An outrunner motor on a drone turns its propeller directly. Its shaft holds the rotor in the bearings and centres the propeller. Heights are in mm above the motor's mounting face.

- Two 6901 bearings (12 x 24 x 6) sit at 3 to 9 and 28 to 34. A 2 mm spacer lies outside each, with a 12 x 1 circlip to DIN 471 under the lower one.
- The aluminium bell has a 13 mm bore from 36 to 44 and is pressed on for good.
- The propeller lies on the bell at 44. Its hub is 10 thick with a 15 mm centring hole, and a flat plate covers it.
- The magnets and the propeller's screws are in the bell, so torque doesn't pass through the shaft.
- Thrust pulls up with 160 N at most; speed is up to 3,000 rpm.
- Outdoors, 480 a year. Mass counts.

With no torque to carry, the shaft only has to hold thrust and keep things in line. An 8 mm bore right through saves 22 g. At the circlip's groove, the weakest section, 54 mm² remain, and 160 N makes 3 MPa there.

The top is a head of 14.95 mm, which centres the propeller. Its underside rests on the bell, so thrust pushes bell against head and doesn't rely on the press fit. The seat below is 13.04 mm, for 0.04 of interference. The head ends at 52, 2 mm under the cover plate, so the plate clamps the propeller and not the shaft.

Both journals are 12.006 mm for a light press in the bearings. Between them the shaft is relieved to 11.8, so only the seats need grinding.

It is turned from 303 stainless, which machines freely and needs no plating that would upset the fits. All seats are cut in one chucking, so they run true.

CAD program (CadQuery, mm):

```python
"""Motor shaft."""

import cadquery as cq

LEAD = 0.5  # lead-in chamfer of turned pieces
TOWER_H = 34
BEARING_BORE = 12
BEARING_W = 6
JOURNAL_TIGHT = 0.006
SHAFT_RELIEF = 11.8  # between the journals
BEARING_Z = (3, TOWER_H - BEARING_W)
SPACER_T = 2
BELL_IN = TOWER_H + SPACER_T
SEAT_Z = 44
SHAFT_SEAT, SHAFT_PRESS, SHAFT_BORE, SHAFT_END = 13, 0.04, 8, -2
SPIGOT_D, SPIGOT_H, SPIGOT_PLAY = 15, 8, 0.05
CIRCLIP_GROOVE, CIRCLIP_T, CIRCLIP_SLOT = 11.5, 1, 1.1  # DIN 471
CIRCLIP_Z = BEARING_Z[0] - SPACER_T - CIRCLIP_T


def turned(profile):
    """A solid of revolution about z from (radius, z) corners."""
    return cq.Workplane("XZ").polyline(profile).close().revolve(360, (0, 0), (0, 1))


def ring(outer, inner, height):
    return cq.Workplane("XY").circle(outer / 2).circle(inner / 2).extrude(height)


def motor_shaft_profile():
    """(radius, z) from the lower end: two journals with a relief between, the bell's press seat, and the head that centres the propeller."""
    r, press, head, top = (BEARING_BORE + JOURNAL_TIGHT) / 2, (SHAFT_SEAT + SHAFT_PRESS) / 2, (SPIGOT_D - SPIGOT_PLAY) / 2, SEAT_Z + SPIGOT_H
    lower, upper = BEARING_Z[0] + BEARING_W, BEARING_Z[1]
    return [(r - LEAD, SHAFT_END), (r, SHAFT_END + LEAD), (r, lower), (SHAFT_RELIEF / 2, lower + 1), (SHAFT_RELIEF / 2, upper - 1), (r, upper), (r, BELL_IN + LEAD), (press, BELL_IN + 2),
            (press, SEAT_Z), (head, SEAT_Z), (head, top - LEAD), (head - LEAD, top)]


shaft = turned(motor_shaft_profile() + [(SHAFT_BORE / 2, SEAT_Z + SPIGOT_H), (SHAFT_BORE / 2, SHAFT_END)])
shaft = shaft.cut(
    ring(SPIGOT_D, CIRCLIP_GROOVE, CIRCLIP_SLOT).translate((0, 0, CIRCLIP_Z + CIRCLIP_T - CIRCLIP_SLOT))
)

result = shaft
```
